This section closes a micro servo over its gears and fixes it to a helicopter's frame. x from the lead end, y from the midplane, z from the base, in mm.
- Frame: face z 15.5, opening 20.3 × 8.7 centred on x 10, 1.7 tapping screws 23.5 apart.
- Deck below: top z 15.5. Its two end lips, 18.43 × 6.93 over both, 0.8 high, centred on x 10 and open from x 11.2 to 14.6, locate this section by a push fit and keep its seats over the deck's.
- Pins Ø0.8 at x 8.8 and 12.85 end at z 22.4 and 19.4; their gears end at z 20.9 and 17.3. Hold both within Ø0.04, dry or damp; the first pushes with 22 N.
- Output bush at x 4.6: Ø4.1 over its knurl, z 22 to 23.45, flange Ø5.2 × 0.4; 34 N.
- Output's lug: 1.2 wide, radius 2.05 to 3.2 free for contact, top z 21.9. Stop it at ±90° against 80 N mm.
- Case screws Ø1 at x 12.9, y ±3.15, tips z 18.7, pass a Ø4.8 wheel at x 12.85, z 15.6 to 16.2.
- Other gears to clear: at x 8.8, Ø6.5 from z 16.5 to 17.1, Ø6.2 from 18.3 to 19.2 and Ø2.8 from there to 20.8; at x 4.6, Ø6.5 from 17.4 to 18 and Ø6.4 from 19.5 to 20.8.
- Yearly need: 100,000.

Three seats and two stops have to hang from a thin roof. PA6 fills 0.7 walls and takes the screws' threads. As it swells in damp air, the moulding is conditioned first; its seats, cored 0.2 small, are then sized in one jig. How far they still move in drier or damper air has to be tested.

Apart from a low panel, the roof rises only where something needs the height: a Ø8.2 tower over the output, and a 4.5 wide boss over the taller pin. Both are hollowed to the same wall. That pin's seat bears on about 1.0 × 0.8, so 22 N makes 28 MPa, at stall only.

Two ribs under the tower's roof stop the lug. They overlap it by 1.15 × 0.9, and 80 N mm at a radius of 2.6 presses with 30 MPa.

The screw bosses are cut back below z 16.5 to let the wheel turn. Above that, Ø0.85 pilots give each screw about 2 of thread.

The ears are 1 thick and 26.6 over both, with Ø2 holes for the frame's screws.

The model, in CadQuery:

```python
"""Top shell. With stock, it is the moulding, whose three seats are that much small."""

from math import hypot, radians, sqrt, tan
import cadquery as cq

CASE_L, CASE_W, CASE_R = 20, 8.5, 0.8
LOW_SEAM, TOP_SEAM, SHOULDER = 6.7, 15.5, 20
DRAFT, CUP_DRAFT = 0.5, 1
EDGE_R = 0.2
BASE_R = 0.3
END_CHAMFER = 0.6
BLEND_R = 0.25
TOWER_D, TOWER_TOP, BOSS_W, BOSS_END = 8.2, 23.3, 4.5, 11.2
PANEL_W, PANEL_END, PANEL_H, PANEL_RIM, PANEL_SINK = 7.4, 18.3, 0.4, 0.4, 0.2
EAR_SPAN, EAR_T, EAR_R, EAR_EDGE_R = 26.6, 1, 2, 0.15
EAR_HOLE_D, EAR_PITCH = 2, 23.5  # for the airframe's 1.7 tapping screws
WALL = 0.7
INNER_R = 0.4
LEAD_IN, FINE_LEAD_IN, EDGE_BREAK = 0.3, 0.2, 0.1  # the fine one where a thrust face or a thin wall leaves no more
CEILING = 19.4
TOWER_CEILING = 22
SHELL_PLAY = 0.05  # a side, round the output bush's flange; the blend at the tower's foot overlaps the tower by as much
SHIFT = 0.4
WHEEL_1 = (0.15, 31, -SHIFT)
PINION_1, WHEEL_2 = (0.15, 12, SHIFT), (0.15, 42, -SHIFT)
WHEEL_4 = (0.15, 40, -SHIFT)
PINION_4, OUTPUT_WHEEL = (0.2, 11, SHIFT), (0.2, 31, -SHIFT)
GEAR_4_L = 2.6
FIRST_LEVEL, LEVEL_STEP, END_PLAY, TIP_ROOM = 15.6, 0.9, 0.1, 0.15
PIN_D, PIN_FOOT, LONG_PIN_L, SHORT_PIN_L, PIN_BOSS_D = 0.8, 14.4, 8, 5, 2  # the pins are a push fit in their seats
DRILL_POINT = 118


def centres(pinion, wheel):
    return pinion[0] * (pinion[1] + wheel[1]) / 2


def tip_d(gear):
    module, teeth, shift = gear
    return module * (teeth + 2 + 2 * shift)


OUTPUT_X = 4.6
PIN_A_X = OUTPUT_X + centres(PINION_4, OUTPUT_WHEEL)
PIN_B_X = PIN_A_X + centres(PINION_1, WHEEL_2)
LEVELS = [FIRST_LEVEL + k * LEVEL_STEP for k in range(4)]  # undersides of gears 1 to 4
GEAR_L = 2 * LEVEL_STEP - END_PLAY
UPPER_SEATS = [(PIN_A_X, LEVELS[3] + GEAR_4_L + END_PLAY, PIN_FOOT + LONG_PIN_L),
               (PIN_B_X, LEVELS[0] + GEAR_L + 2 * END_PLAY, PIN_FOOT + SHORT_PIN_L)]  # x, mouth and end in the top shell
BUSH_FLANGE_D, BUSH_PROUD = 5.2, 0.15
BUSH_D = 4
BUSH_FLANGE_T = 0.4
COLLAR_D = 3.8
STOP_T = 1
LUG_W = 1.2
SCREW_X = 12.9
SCREW_Y = 3.15
SCREW_HOLE = 1.1
SCREW_PILOT = 0.85
SCREW_BOSS_D = 2.5
SCREW_PLACES = [(SCREW_X, -SCREW_Y), (SCREW_X, SCREW_Y)]
TOP_INSET = (TOP_SEAM - LOW_SEAM) * tan(radians(DRAFT))


def level(z):
    return cq.Workplane("XY", origin=(0, 0, z))


def drafted(outline, start, end, angle=DRAFT):
    """A level sketch, raised or sunk from one height to another, and narrowing on the way."""
    return level(start).placeSketch(outline).extrude(end - start, taper=angle)


def lead_in(d, way=1, size=LEAD_IN):
    """The cone that chamfers the mouth of a hole; way is 1 where the hole runs up from its mouth, -1 where down."""
    cone = cq.Solid.makeCone(d / 2 + size, d / 2 - size, 2 * size, cq.Vector(0, 0, 0), cq.Vector(0, 0, way))
    return cq.Workplane(obj=cone)


def drilled(d, depth):
    """A blind hole that runs up from its mouth and ends in the drill's point."""
    return (
        cq.Workplane("XZ")
        .polyline([(0, 0), (d / 2, 0), (d / 2, depth), (0, depth + drill_point(d))])
        .close()
        .revolve(360, (0, 0), (0, 1))
    )


def drill_point(d):
    return d / 2 / tan(radians(DRILL_POINT / 2))


def root_blend(wall, z, within):
    """The hollow fillet round the foot of a wall, as far as the flat that it stands on reaches."""
    surround = (
        level(z)
        .rect(4 * CASE_L, 2 * CASE_L)
        .extrude(2 * BLEND_R)
        .cut(level(z).placeSketch(wall).extrude(2 * BLEND_R))
    )
    foot = surround.faces("<Z").val().innerWires()[0].Edges()
    surround = surround.newObject(foot).fillet(BLEND_R)
    return level(z).placeSketch(within).extrude(BLEND_R).cut(surround)


def case_outline(inset=0.0):
    """The case seen from above, drawn in on all sides from its size at the lower seam."""
    return (
        cq.Sketch()
        .push([(CASE_L / 2, 0)])
        .rect(CASE_L - 2 * inset, CASE_W - 2 * inset)
        .reset()
        .vertices()
        .fillet(max(CASE_R - inset, INNER_R))
        .reset()
    )


def case_room(inset, start, end, angle=DRAFT):
    """A shell's inside, rounded where the walls meet the floor."""
    return drafted(case_outline(inset), start, end, angle).faces(">Z").edges().fillet(EDGE_R)


def screw_tubes(across):
    """A round-ended bay at each case screw, ending inside the side wall."""
    return (
        cq.Sketch()
        .push([(x, y * CASE_W / 2 / SCREW_Y) for x, y in SCREW_PLACES])
        .slot(CASE_W - 2 * SCREW_Y, across, angle=90)
        .reset()
        .push([(CASE_L / 2, 0)])
        .rect(CASE_L - WALL, CASE_W - WALL, mode="i")
        .reset()
    )


def ear_outline(inset=0.0):
    return (
        cq.Sketch()
        .push([(CASE_L / 2, 0)])
        .rect(EAR_SPAN - 2 * inset, CASE_W - 2 * TOP_INSET - 2 * inset)
        .reset()
        .vertices()
        .fillet(EAR_R - inset)
        .reset()
    )


def ear_plate():
    holes = (
        cq.Workplane("XY", origin=(CASE_L / 2, 0, TOP_SEAM))
        .rarray(EAR_PITCH, 1, 2, 1)
        .circle(EAR_HOLE_D / 2)
        .extrude(2 * EAR_T)
    )
    return (
        drafted(ear_outline(), TOP_SEAM, TOP_SEAM + EAR_T)
        .faces(">Z")
        .edges()
        .fillet(EAR_EDGE_R)
        .union(root_blend(case_outline(2 * TOP_INSET), TOP_SEAM + EAR_T, ear_outline(EDGE_R)))
        .cut(holes)
    )


def tower_outline(inset=0.0):
    """The output tower, and the boss over the last pinion, with a fillet of BASE_R where they meet."""
    tower_r, boss_r = TOWER_D / 2 - inset, BOSS_W / 2 - inset
    fillet_y = boss_r + BASE_R
    fillet_x = sqrt((tower_r + BASE_R) ** 2 - fillet_y ** 2)  # the fillet's centre, from the tower's
    share = tower_r / hypot(fillet_x, fillet_y)
    tower_x, tower_y = OUTPUT_X + share * fillet_x, share * fillet_y  # where the fillet leaves the tower
    boss_x = OUTPUT_X + fillet_x  # and where it reaches the boss
    round_x = BOSS_END - BOSS_W / 2
    outline = (
        cq.Workplane("XY")
        .moveTo(tower_x, tower_y)
        .threePointArc((OUTPUT_X - tower_r, 0), (tower_x, -tower_y))
        .tangentArcPoint((boss_x, -boss_r), relative=False)
        .lineTo(round_x, -boss_r)
        .threePointArc((round_x + boss_r, 0), (round_x, boss_r))
        .lineTo(boss_x, boss_r)
        .tangentArcPoint((tower_x, tower_y), relative=False)
        .close()
    )
    return cq.Sketch().face(outline.val())


def tower():
    return drafted(tower_outline(), CEILING, TOWER_TOP).faces(">Z").edges().fillet(BASE_R)


def panel_outline(inset=0.0):
    return (
        cq.Sketch()
        .push([((OUTPUT_X + PANEL_END) / 2, 0)])
        .rect(PANEL_END - OUTPUT_X - 2 * inset, PANEL_W - 2 * inset)
        .reset()
    )


stock = 0.0

gear_4_roof, gear_1_roof = (mouth for _, mouth, _ in UPPER_SEATS)
flange_seat = TOWER_TOP + BUSH_PROUD - BUSH_FLANGE_T

shell = drafted(case_outline(TOP_INSET), TOP_SEAM, SHOULDER).faces(">Z").edges().fillet(EDGE_R)
end_chamfer = (
    cq.Workplane("XZ")
    .polyline([(CASE_L - END_CHAMFER, SHOULDER), (CASE_L, SHOULDER - END_CHAMFER), (CASE_L, SHOULDER)])
    .close()
    .extrude(CASE_W, both=True)
)
shell = shell.cut(end_chamfer)

# Raised panel with a rim
shell = (
    shell
    .union(drafted(panel_outline(), SHOULDER, SHOULDER + PANEL_H, CUP_DRAFT))
    .cut(drafted(panel_outline(PANEL_RIM), SHOULDER + PANEL_H, SHOULDER + PANEL_H - PANEL_SINK, CUP_DRAFT))
)
shell = (
    shell
    .union(ear_plate())
    .union(tower())
    .union(root_blend(tower_outline(SHELL_PLAY), SHOULDER, case_outline(2 * TOP_INSET + EDGE_R)))
)

# Gear room, and the hollow of tower and boss
shell = (
    shell
    .cut(case_room(TOP_INSET + WALL, TOP_SEAM, CEILING))
    .cut(drafted(tower_outline(WALL), LEVELS[3], TOWER_CEILING))
)

# Under the tower's roof: the two stops of the output gear's lug, and the boss of pin A on a cross rib
drop = gear_4_roof - TOWER_CEILING
stops = (
    level(TOWER_CEILING)
    .moveTo(OUTPUT_X + (LUG_W + STOP_T) / 2, 0)
    .rect(STOP_T, TOWER_D)
    .extrude(drop)
    .cut(level(TOWER_CEILING).moveTo(OUTPUT_X, 0).circle(COLLAR_D / 2 + TIP_ROOM).extrude(drop))
)
pin_a_boss = (
    level(TOWER_CEILING)
    .moveTo(PIN_A_X, 0)
    .circle(PIN_BOSS_D / 2)
    .extrude(drop)
    .moveTo(PIN_A_X, 0)
    .rect(WALL, BOSS_W)
    .extrude(drop)
)
tower_core = level(TOWER_CEILING).placeSketch(tower_outline(WALL / 2)).extrude(drop)
shell = shell.union(stops.intersect(tower_core)).union(pin_a_boss.intersect(tower_core))

# Screw bosses, which stand on the deck astride their screws and clear the first wheel
shell = shell.union(drafted(screw_tubes(SCREW_BOSS_D), CEILING, TOP_SEAM))
wheel_room = (
    level(TOP_SEAM)
    .moveTo(PIN_B_X, 0)
    .circle(tip_d(WHEEL_1) / 2 + TIP_ROOM)
    .extrude(LEVELS[1] - TOP_SEAM)
    .moveTo(SCREW_X, 0)
    .slot2D(2 * SCREW_Y + SCREW_HOLE, SCREW_HOLE, 90)
    .extrude(LEVELS[1] - TOP_SEAM)
)
shell = shell.cut(wheel_room)

# Boss of pin B, tied to them by a rib
drop = gear_1_roof - CEILING
pin_b_boss = (
    level(CEILING)
    .moveTo(PIN_B_X, 0)
    .circle(PIN_BOSS_D / 2)
    .extrude(drop)
    .moveTo(PIN_B_X, 0)
    .rect(WALL, 2 * SCREW_Y)
    .extrude(drop)
    .cut(level(CEILING).moveTo(PIN_A_X, 0).circle(tip_d(WHEEL_4) / 2 + TIP_ROOM).extrude(drop))
)
shell = shell.union(pin_b_boss)
shell = shell.cut(level(LEVELS[1]).pushPoints(SCREW_PLACES).circle(SCREW_PILOT / 2).extrude(CEILING - LEVELS[1]))
for x, y in SCREW_PLACES:
    shell = shell.cut(lead_in(SCREW_PILOT, size=EDGE_BREAK).translate((x, y, LEVELS[1])))

# Upper seats of the gear pins, and the seat of the output bush
for x, mouth, end in UPPER_SEATS:
    shell = (
        shell
        .cut(drilled(PIN_D - stock, end - mouth).translate((x, 0, mouth)))
        .cut(lead_in(PIN_D, size=FINE_LEAD_IN).translate((x, 0, mouth)))
    )
shell = (
    shell
    .cut(level(TOWER_TOP).moveTo(OUTPUT_X, 0).circle((BUSH_D - stock) / 2).extrude(TOWER_CEILING - TOWER_TOP))
    .cut(level(TOWER_TOP).moveTo(OUTPUT_X, 0).circle(BUSH_FLANGE_D / 2 + SHELL_PLAY).extrude(flange_seat - TOWER_TOP))
    .cut(lead_in(BUSH_D, -1, FINE_LEAD_IN).translate((OUTPUT_X, 0, flange_seat)))
)

result = shell
```
